This piece stands between a syringe pump's front plate and its liquid manifold, whose rear face is 13.5 mm ahead of the plate. It must pass the syringes' upward thrust to a spine behind the plate: 180 N at work, 250 N in a jam.

Datum: the centreline and the row of valve axes. Positions are (y, height).

- Eight valves, 16 wide and 19 high, pass through to the rear at 20.8 pitch.
- Manifold: M3 screws at y = 0 and ±62.4, heights ±9.5; 3 mm dowels at (±41.6, 14), which continue into the plate.
- Cover in front: M4 at (±87.5, -1).
- Front plate: M3 at (0, 14), (±87, 14), (±87, -12) and (±41.6, -13.5).
- Spine: M4 threads at ±14 and ±27, height -23.5.

Below height -17.5 a panel leaves only 12.3 mm in front of the plate, and from height -30.5 down a block between panel and plate fills that space. Room: 187 wide, up to height 35. 300 a year.

The plate is only sheet, so the thrust needs its own way to the spine. An apron, 68 mm wide and 13 mm deep, hangs below the main body behind the panel. Four M4 screws go through it into the spine; shared equally, a 250 N jam puts about 63 N of shear on each. The apron is 11.5 mm thick, 0.8 mm clear of the panel, and 7.1 mm remains under the screw heads.

I mill the piece from aluminium 6061-T6 and anodise it black. The body is 183 × 36 × 13.5 mm. Eight windows of 17 × 20 mm leave each valve 0.5 mm all round and ribs of 3.8 mm between them. The manifold's M3 threads lie at the windows' 3 mm corners, where the ribs widen and leave about 1 mm round the thread.

The dowel holes are reamed 2.98 mm right through, so that one pressed dowel locates both manifold and plate.

The part in build123d (millimetres):

```python
"""Valve spacer. x runs along the row of valves, z = 0 is the front, against the manifold, and y = 0 is the main body's lower edge, 17 mm below the valve axes.

The heights in the constants count from the pump's underside, with the valve axes at 217. The apron hangs below y = 0, and is screwed through the front plate to the spine.
"""

from build123d import *

THREAD_PITCH = {2: 0.4, 3: 0.5, 4: 0.7, 6.35: 25.4 / 28, 8: 1, 12: 6}  # 12: the lead screw's lead
TAP_DRILL = {2: 1.6, 3: 2.5, 4: 3.3, 6.35: 5.5}
CLEARANCE = {2: 2.2, 3: 3.4, 4: 4.5}
COUNTERBORE = {3: (6, 3.4), 4: (8, 4.4)}  # diameter, depth
DOWEL_SEAT_D = 2.98  # the side that a dowel is pressed into
LEAD_IN, PILOT_RUN = 0.4, 0.6
CHANNELS, CHANNEL_PITCH = 8, 20.8
CHANNEL_Y = [(k - (CHANNELS - 1) / 2) * CHANNEL_PITCH for k in range(CHANNELS)]
SMALL_THREAD_L = 6.5
BLOCK_THREAD_L = 8.5
PANEL_X = -13.5
HEAD_W, HEAD_TOP, HEAD_R, HEAD_EDGE = 183, 236, 3, 0.5
SPACER_Z, SPACER_DEPTH = 200, -PANEL_X
HEAD_SCREWS = [(y, 216) for y in (-87.5, 87.5)]
APRON_W, APRON_H, APRON_T, APRON_ROOT_R = 68, 13, 11.5, 5.5  # behind the panel; takes the thrust from the valve spacer to the spine
APRON_SCREWS = [(y, SPACER_Z - APRON_H / 2) for y in (-27, -14, 14, 27)]
VALVE_Z = 217
VALVE_WINDOW = (17, 20, 3)
TIE_Z = 231  # the row of screws and dowels above the valves
MANIFOLD_SCREW_Y, MANIFOLD_SCREW_Z = [k * CHANNEL_PITCH for k in (-3, 0, 3)], (207.5, 226.5)  # from the front, under the cover
MANIFOLD_SCREWS = [(y, z) for y in MANIFOLD_SCREW_Y for z in MANIFOLD_SCREW_Z]
HEAD_DOWELS = [(k * CHANNEL_PITCH, TIE_Z) for k in (-2, 2)]
SPACER_SCREWS = [(0, TIE_Z), *((s * y, z) for s in (-1, 1) for y, z in ((87, TIE_Z), (87, 205), (2 * CHANNEL_PITCH, 203.5)))]
DOWN = (Align.CENTER, Align.CENTER, Align.MAX)
SPACER_H = HEAD_TOP - SPACER_Z
SPACER_OUTLINE = [(s * y, z, r) for s in (1, -1) for y, z, r in [(APRON_W / 2, -APRON_H, HEAD_R), (APRON_W / 2, 0, APRON_ROOT_R), (HEAD_W / 2, 0, HEAD_R), (HEAD_W / 2, SPACER_H, HEAD_R)][::s]]


def outline(corners):
    """A face from (x, y, radius) corners, anticlockwise."""
    with BuildSketch() as face:
        Polygon(*[c[:2] for c in corners], align=None)
        for x, y, radius in corners:
            if radius:
                fillet(face.vertices().sort_by_distance((x, y, 0))[0], radius)
    return face.sketch


def lying(points, datum, z=0):
    """Holes of an upright piece that is built lying flat, its lower edge on y = 0."""
    return [(y, height - datum, z) for y, height in points]


def entering(points, way):
    """Places for holes that are drilled at these points along a direction."""
    return [Plane(origin=p, z_dir=-Vector(way)).location for p in points]


def drill_depth(thread, depth):
    return round(depth + 1.5 * THREAD_PITCH[thread] + 0.05, 1)


def pilot(d):
    """The drill that goes before a reamer."""
    return round(d - 0.2, 1)


def tapped(points, way, thread, depth):
    """Blind tapped holes, with the tap drill's run-out."""
    with Locations(*entering(points, way)):
        Cylinder(thread / 2, depth, align=DOWN, mode=Mode.SUBTRACT)
        Cylinder(TAP_DRILL[thread] / 2, drill_depth(thread, depth), align=DOWN, mode=Mode.SUBTRACT)


def drilled(points, way, d, depth):
    with Locations(*entering(points, way)):
        Cylinder(d / 2, depth, align=DOWN, mode=Mode.SUBTRACT)


def reamed(points, way, d, depth, blind=False):
    """H7 holes with a lead-in; a blind one's pilot hole goes a little further."""
    with Locations(*entering(points, way)):
        Cylinder(d / 2, depth, align=DOWN, mode=Mode.SUBTRACT)
        Cone(d / 2, d / 2 + LEAD_IN, LEAD_IN, align=DOWN, mode=Mode.SUBTRACT)
        if blind:
            Cylinder(pilot(d) / 2, depth + PILOT_RUN, align=DOWN, mode=Mode.SUBTRACT)


def counterbored(points, way, thread, depth):
    drilled(points, way, CLEARANCE[thread], depth)
    drilled(points, way, *COUNTERBORE[thread])


Z = Vector(0, 0, 1)

with BuildPart() as spacer:
    with BuildSketch():
        RectangleRounded(HEAD_W, SPACER_H, HEAD_R, align=(Align.CENTER, Align.MIN))
    extrude(amount=SPACER_DEPTH)
    chamfer(spacer.faces().sort_by(Axis.Z)[0].edges(), HEAD_EDGE)
    extrude(Pos(0, 0, SPACER_DEPTH) * outline(SPACER_OUTLINE), APRON_T, dir=-Z)
    chamfer(spacer.faces().sort_by(Axis.Z)[-1].edges(), HEAD_EDGE)  # the seam at the front plate
    with BuildSketch():
        with Locations(*[(y, VALVE_Z - SPACER_Z) for y in CHANNEL_Y]):
            RectangleRounded(*VALVE_WINDOW)
    extrude(amount=SPACER_DEPTH, mode=Mode.SUBTRACT)
    drilled(lying(HEAD_SCREWS, SPACER_Z), Z, 4, SPACER_DEPTH)  # M4
    reamed(lying(HEAD_DOWELS, SPACER_Z, SPACER_DEPTH), -Z, DOWEL_SEAT_D, SPACER_DEPTH)
    counterbored(lying(APRON_SCREWS, SPACER_Z, SPACER_DEPTH - APRON_T), Z, 4, APRON_T)
    tapped(lying(MANIFOLD_SCREWS, SPACER_Z), Z, 3, SMALL_THREAD_L)
    tapped(lying(SPACER_SCREWS, SPACER_Z, SPACER_DEPTH), -Z, 3, BLOCK_THREAD_L)

result = spacer.part
```
